Each rubber track of an 850 kg crawler is driven by a toothed steel plate at the end of a shaft. This part connects the plate to the shaft.

Datum: the outer face of the shaft's last bearing; distances run outward.

- Shaft: 35 mm, ending at 55 mm, with two opposite keys 10 × 8 × 45 centred at 28 mm. An M12 end bolt with a 44 mm washer clamps the part against the bearing's inner ring, 47 mm outside.
- Shaft seal: for a 50 mm running surface, from 3 to 11 mm.
- The bearing's housing ends at 12 mm.
- Toothed plate: 20 mm thick, centred at 43 mm, to be fixed for good.
- Torque 700 N m in both directions; radial load 12 kN at the plate.
- Water and mud outside, grease inside.
- 400 a year.

Every surface here is round and on one axis, so the hub is turned, and the keyways are cut afterwards. S355 carries the keys' pressure and can be welded to the toothed plate.

From the bearing outward, a 46 mm nose presses only on the inner ring. A 50 mm land runs from 2 to 15 mm and carries the seal. A 66 mm collar then locates the plate, which sits on a 56 mm spigot from 33 mm outward and is welded there. The hub ends at 57 mm, 2 mm past the shaft, so the washer clamps the hub and not the shaft. The washer also covers the ends of the keyways.

One key would take 700 N m at 18.6 mm, or 37.6 kN, on 35 × 3.7 mm: 290 MPa. That is too near yield for a load that reverses. Two opposite keys never bear quite equally and count as one and a half, which brings it down to about 194 MPa. S355 of this thickness yields at about 325 MPa.

CAD program (CadQuery, mm):

```python
"""Sprocket hub. Two opposite keys drive it. z runs outward from the machine's middle; the datum, the bearing's outer face, lies at z = 317."""

import cadquery as cq

LEAD_IN = 0.6
TRACK_Y = 360
SPROCKET_T = 20

KEYS = {6: (6, 3.5), 8: (7, 4), 10: (8, 5), 12: (8, 5)}  # DIN 6885: height and depth in the shaft, by width


def keyway_top(bore, width):
    return bore / 2 + KEYS[width][0] - KEYS[width][1] + 0.3


def disc(diameter, start, end):
    return cq.Workplane("XY", origin=(0, 0, start)).circle(diameter / 2).extrude(end - start)


sprocket_seat = TRACK_Y - SPROCKET_T / 2

part = (
    disc(46, 317, 319).faces("<Z").edges().chamfer(LEAD_IN)
    .union(disc(50, 319, 332).faces("<Z").edges().chamfer(LEAD_IN))
    .union(disc(66, 332, sprocket_seat).edges("%CIRCLE").chamfer(LEAD_IN))
    .union(disc(56, sprocket_seat, 374).faces(">Z").edges().chamfer(LEAD_IN))
)

# bore, with a lead-in at both ends
part = part.cut(disc(35, 317, 374))
part = part.edges("%CIRCLE").edges(cq.selectors.RadiusNthSelector(0)).chamfer(LEAD_IN)

# two opposite keyways
part = part.cut(cq.Workplane("XY").box(2 * keyway_top(35, 10), 10, 1000))

result = part
```
